- Spindle of a check valve that also serves as a shut-off. A plumber turns it down from above with a screwdriver to hold the poppet shut.
- Datum: the stem's lower end when fully raised.
- The poppet's flat top, 14 mm across, is 2.5 mm below it when shut. A 3.4 mm pin rises 7 mm from that top and must be guided.
- On the pin stands a spring, 3.2 mm outside and 13 mm long with the poppet shut.
- The plastic bonnet has a bore that narrows from 12.2 mm at z = 2 to 12 mm at z = 12, then an inward shoulder, and an M8 thread from z = 15 to 31.5.
- The stem seals in the 12 mm bore and must not come out under pressure.
- Water at 8.6 bar. 600 a year.

Pressure pushes the stem outward with 0.86 × π/4 × 12² = 97 N, so the design starts from a shoulder that can't pass the bonnet. The lower 12 mm is 11.8 mm across and stops under the bonnet's shoulder. Above it an M8 thread brings the length to 36 mm.

It is turned from 304 bar from both ends, slotted and passivated. Two turns of the 1.25 mm pitch give the 2.5 mm of travel, and so small a lead does not unwind by itself. After those two turns, 2 mm still stands above the bonnet, just the depth of the 1.2 mm wide slot.

A groove 9.6 mm across and 2 mm wide holds a 9.5 × 1.5 O-ring, squeezed by 15 to 17% over the travel. It seals and also brakes the stem. From below, a 3.6 mm bore guides the pin and houses the spring. It is 17.5 mm deep: 4.5 mm of pin and 13 mm of spring when the poppet is shut.

CAD program (FreeCAD, mm):

```python
"""Checkstop stem."""

import FreeCAD as App
import Part
from FreeCAD import Vector

SPRING_L = 13
SPRING_BORE = 3.6
M8_D = 8
EDGE = 0.5
POPPET_PIN_L = 7
STEM_TRAVEL = 2.5
STEM_D, STEM_HEAD, STEM_L, STEM_GROOVE, STEM_SLOT = 11.8, 12, 36, (9.6, 7, 2), (1.2, 2)


def profile(*points):
    """Half section (radius, height) of a round piece."""
    corners = [Vector(r, 0, z) for r, z in points]
    return Part.Face(Part.makePolygon(corners + corners[:1]))


STEM_BORE = POPPET_PIN_L + SPRING_L - STEM_TRAVEL

groove, at, wide = STEM_GROOVE
slot_width, slot_depth = STEM_SLOT

stem = profile(
    (0, 0), (STEM_D / 2, 0), (STEM_D / 2, at), (groove / 2, at),
    (groove / 2, at + wide), (STEM_D / 2, at + wide), (STEM_D / 2, STEM_HEAD - EDGE),
    (STEM_D / 2 - EDGE, STEM_HEAD), (M8_D / 2, STEM_HEAD), (M8_D / 2, STEM_L - 1),
    (M8_D / 2 - 1, STEM_L), (0, STEM_L),
).revolve(Vector(0, 0, 0), Vector(0, 0, 1), 360)
stem = stem.cut(Part.makeCylinder(SPRING_BORE / 2, STEM_BORE))
stem = stem.cut(
    Part.makeBox(STEM_D, slot_width, slot_depth,
                 Vector(-STEM_D / 2, -slot_width / 2, STEM_L - slot_depth))
)

result = stem
Part.show(result)
```
